We need the impeller for a pool robot's pump, one per robot, 20,000 a year. It must lift 16 m³/h of water straight up against 0.05 bar. The motor turns at 2,900 rpm, anticlockwise seen from above, with 0.25 N m rated and 0.33 N m at its current limit.

The shaft is 8 mm in diameter. Take z = 0 where its drive flat begins: the flat is 1 mm deep and runs to the shaft's end at z = 19, which is tapped M4. The seal housing below ends at z = -5. The duct is about 77 mm across, and the outlet grille starts at z = 49. Fine sand and chlorinated water pass through.

Flow fixes the pitch. At 2,900 rpm a 42 mm pitch advances 2.0 m/s; with half lost to slip, the duct passes about 16 m³/h. The slip is an assumption to test.

Three blades of 72 mm diameter leave over 2 mm at the duct wall, so sand passes. Each blade spans 96°, which leaves 24° between neighbours in plan. Nothing overlaps, so a two-part mould opens straight along the axis, its parting climbing along the blades.

PA6-GF30 keeps the blades stiff and gives the bore a hard flat. The blades measure 2.6 mm along the axis, but their slope leaves only 1.9 mm square to their faces at the hub. At 0.05 bar each carries about 6.5 N, some 17 mm out from the hub, which gives about 11 MPa at its root: little for this nylon, even wet. At 0.33 N m the flat sees about 7 MPa if its full 19 mm bears. The bore's 0.6° draft takes its flat 0.2 mm clear of the shaft's at the mouth, so only about 4 mm at the shaft's end bear, as far as the plastic gives. There the flat sees about 35 MPa, and 70 MPa at the very end, still below the 100 MPa or so that this nylon bears wet. The 15 mm hub closes over the shaft's end: thrust pushes it down onto the shaft, and an M4 screw keeps it on.

The model, in build123d:

```python
"""Propeller."""

import math
from build123d import *

DRAFT = 1
FINE_DRAFT = 0.6
CLEAR = {2.9: 3.3, 3.5: 3.9, 4: 4.4, 4.2: 4.6}
PUMP_SHAFT = 8
PUMP_SHAFT_TOP = 209
FLAT = 1
PROP_D, PROP_Z, PROP_HUB, PROP_PITCH, BLADES, BLADE_SPAN, BLADE_T, BLADE_Z = 72, 190, 15, 42, 3, 96, 2.6, 5
Z = Vector(0, 0, 1)


def tan(degrees):
    return math.tan(math.radians(degrees))


def pin(at, way, d, length, draft=0):
    """A round boss or core of diameter d at its root, that narrows by its draft."""
    plane = Plane(at, z_dir=way)
    return Solid.make_cone(d / 2, d / 2 - length * tan(draft), length, plane) if draft else Solid.make_cylinder(d / 2, length, plane)


def rounded(x, y, r, z, at=(0, 0), on=Plane.XY):
    """A rounded rectangle of half sizes x and y."""
    with BuildSketch(on.offset(z)) as outline:
        with Locations(at):
            RectangleRounded(2 * x, 2 * y, r) if r else Rectangle(2 * x, 2 * y)
    return outline.sketch


def block(x, y, r, z0, z1, draft=DRAFT, at=(0, 0), on=Plane.XY):
    """A block or rib of half sizes x and y at z0, that narrows toward z1 by its draft."""
    less = abs(z1 - z0) * tan(draft)
    with BuildPart() as part:
        if draft:
            loft([rounded(x, y, r, z0, at, on), rounded(x - less, y - less, r and max(r - less, 0.2), z1, at, on)], ruled=True)
        else:
            extrude(rounded(x, y, r, z0, at, on), amount=z1 - z0, dir=on.z_dir)
    return part.part


def turned(*points):
    """A solid of revolution about z through points (r, z)."""
    with BuildPart() as part:
        with BuildSketch(Plane.XZ):
            Polygon(*points, align=None)
        revolve(axis=Axis.Z)
    return part.part


def flatted(d, z0, z1, draft=0, depth=FLAT, sides=(1,)):
    """A shaft end or a bore with a flat on those sides of x, of diameter d at z0, that widens toward z1 by its draft."""
    way = Z * math.copysign(1, z1 - z0)
    with BuildPart() as part:
        add(pin((0, 0, z0), way, d, abs(z1 - z0), -draft))
        add([block(d / 2, d, 0, z0, z1, draft, (side * (d - depth), 0)) for side in sides], mode=Mode.SUBTRACT)
    return part.part


def blade(low, high, root=PROP_HUB / 2 - 1.5, tip=PROP_D / 2, beyond=0):
    """A screw surface between two heights about the blade's middle; it lifts the water when it turns anticlockwise."""
    with BuildPart() as part:
        for k in range(7):
            angle = (BLADE_SPAN + 2 * beyond) * k / 6 - beyond
            z = BLADE_Z + PROP_PITCH * angle / 360
            with BuildSketch(Plane.XZ.rotated((0, 0, -angle))):
                Polygon((root, z + low), (tip, z + low), (tip, z + high), (root, z + high), align=None)
        loft()
    return part.part


r, top = PROP_HUB / 2, PUMP_SHAFT_TOP - PROP_Z
with BuildPart() as propeller:
    add(turned((0, 0), (r - 0.5, 0), (r, 1), (r - 0.25, top), (r - 2.5, top + 3), (0, top + 3)))
    with PolarLocations(0, BLADES):
        add(blade(-BLADE_T / 2, BLADE_T / 2))
        add(blade(-20, 0, r - 1.5, r + 1) & pin((0, 0, 1), Z, PROP_HUB + 0.1, top, -DRAFT))  # under a blade the hub is drafted the other way
    add([flatted(PUMP_SHAFT + 0.05, top, 0, FINE_DRAFT), pin((0, 0, top), Z, CLEAR[4], 4)], mode=Mode.SUBTRACT)

result = propeller.part
```
